Each wheel of a sewer crawler turns on a fixed stub and must be kept from sliding off it under 100 N of outward pull, in gritty water. Taking the stub's end face as datum, the stub has a 44 mm pilot for the last 5.5 mm and is 52 mm behind it, with four M3 threads, 4.5 mm deep, on a 12 mm circle; a 54 mm sleeve of 52.08 mm bore reaches to 0.2 mm inside the datum, the wheel's plastic thrust face (61 to 79 mm diameter) lies 0.3 mm inside it, and the hub surrounds all this with a 79.4 mm recess whose rim stands 5.5 mm outside. When its bearings, which start with 0.15 mm of radial play, wear out, the hub must come to rest visibly on this part before a magnet ring 1.7 mm from the sleeve touches; 480 a year.

This is a round cap, so it is turned from 6061-T6 and hard anodised against grit.

The disc is 77.4 mm across. That covers the thrust face over an 8 mm wide ring and leaves 1 mm to the hub's recess. New bearings use 0.15 mm of this, so the hub lands on the rim after 0.85 mm of wear, with 0.7 mm still left at the magnets.

A skirt 5.2 mm deep fits over the 44 mm pilot with 0.03 mm of clearance. It centres the disc and carries that wheel's share of the crawler's weight when the hub lands, so the small screws aren't bent. Its 52 mm outside also backs the end of the sleeve, where the stub is stepped down.

The disc is 2.5 mm thick in the middle and thins to 1.5 mm at the rim. With low screw heads everything stays below the hub's outer rim, where the pipe can't scrape it. Four clearance holes are drilled in a jig.

CAD program (CadQuery, mm):

```python
"""Wheel retainer."""

import cadquery as cq

RETAINER_R = 38.7
CAN_R = 26
CAN_END = 73.5
RETAINER_T = 2.5
CAN_STEP = 68
CAN_PILOT_R = 22
RETAINER_SCREWS = dict(radius=12 / 2, startAngle=75, angle=360, count=4)
CLEARANCE = {1.6: 1.8, 2: 2.4, 2.5: 2.9, 3: 3.4, 4: 4.5, 5: 5.5, 6: 6.6}

bore, lip = CAN_PILOT_R + 0.03, CAN_STEP + 0.3 - CAN_END

part = (
    cq.Workplane("XZ")
    .polyline([
        (0, 0),
        (bore, 0),
        (bore, lip + 0.4),
        (bore + 0.4, lip),
        (CAN_R - 0.4, lip),
        (CAN_R, lip + 0.4),
        (CAN_R, 0),
        (RETAINER_R, 0),
        (RETAINER_R, 1.5),
        (12, RETAINER_T),
        (0, RETAINER_T),
    ])
    .close()
    .revolve(360, (0, 0, 0), (0, 1, 0))
)

screws = (
    cq.Workplane("XY")
    .polarArray(**RETAINER_SCREWS)
    .circle(CLEARANCE[3] / 2)
    .extrude(RETAINER_T + 1)
)

result = part.cut(screws)
```
